Dirty air in a cleaning robot must go to one of three bins at a time. This rotor chooses the way. Heights are from the floor, angles from straight rearward about the chamber's axis.

- Chamber: radius 22 mm, free from height 18.3 to 42.
- Air comes from the front through a duct 38 mm wide, heights 20 to 42.
- Three outlets of the same heights, each 16 mm wide, at −57°, 0° and 57°. One is open; the other two are covered.
- A servo above turns it ±57° at 400°/s with 0.06 N m. Its 4.8 mm spline spans heights 43.2 to 46.2, below an 11.6 mm collar; the chamber's roof has an 8.6 mm hole.
- A 4.5 mm blind hole below, heights 12.4 to 18.3, can steady it.
- Dust, crumbs and paper scraps pass through.
- 40 a year.

The rotor has to pass scraps in every position and still cover two outlets. I make it a hollow drum of 21.6 mm radius with 1.4 mm walls, which leaves 0.4 mm to the chamber so that dust doesn't jam it.

One side has a 16 mm window for the outlet. The other is open over 86° for the inlet. That is close to the limit: with the drum turned 57°, the opening's edge stands at 10° from the side, and the nearest covered outlet begins at 11.7°. A wider inlet would soon leak into the wrong bin.

A 4 mm foot turns in the blind hole, so the servo doesn't carry the drum alone. The 8 mm hub has a plain 5 mm bore, bonded onto the spline. Sintered PA12 makes floor, roof, hub and foot in one piece, and the two openings let the powder out.

CAD program (OpenSCAD, mm):

```openscad
// Sorting drum. A shutter that leaves one of the three ports open. It is bonded on the servo's spline, and its foot turns in the blind hole below. Z = 0 is the floor that the robot stands on, the drum turns about z, and +y points rearward.

$fn = 180;
eps = 0.01;

FLOOR = 10;  // height of the robot's underside
WALL = 1.4;
DECK = FLOOR + WALL;
BOND = 0.2;  // play of what is bonded into a sintered piece, whose sizes stray by 0.15
DRUM_R = 22;
AIR_LOW = 20;
AIR_HIGH = 42;
PORT_W = 16;
INLET_ANGLE = 86;
MICRO_SPLINE = 4.8;
MICRO_Z = 57;

r = DRUM_R - 0.4;

function polar(r, a) = [r * cos(a), r * sin(a)];

module boss(d, z0, z1) {
    translate([0, 0, z0])
        cylinder(d = d, h = z1 - z0);
}

// Hollow of the drum, with its port at the rear and its inlet at the front.
module air() {
    circle(r - WALL);
    translate([-PORT_W / 2, 0])
        square([PORT_W, r + 1]);
    polygon([
        [0, 0],
        polar(2 * r, 270 - INLET_ANGLE / 2),
        polar(2 * r, 270 + INLET_ANGLE / 2)
    ]);
}

difference() {
    union() {
        difference() {
            boss(2 * r, AIR_LOW - WALL, AIR_HIGH - 0.4);
            translate([0, 0, AIR_LOW])
                linear_extrude(AIR_HIGH - 0.4 - WALL - AIR_LOW)
                    air();
        }
        boss(4, DECK + 2, AIR_LOW - eps);
        boss(8, AIR_HIGH - 1, MICRO_Z - 11.1);
    }
    boss(MICRO_SPLINE + BOND, MICRO_Z - 14, MICRO_Z);
}
```
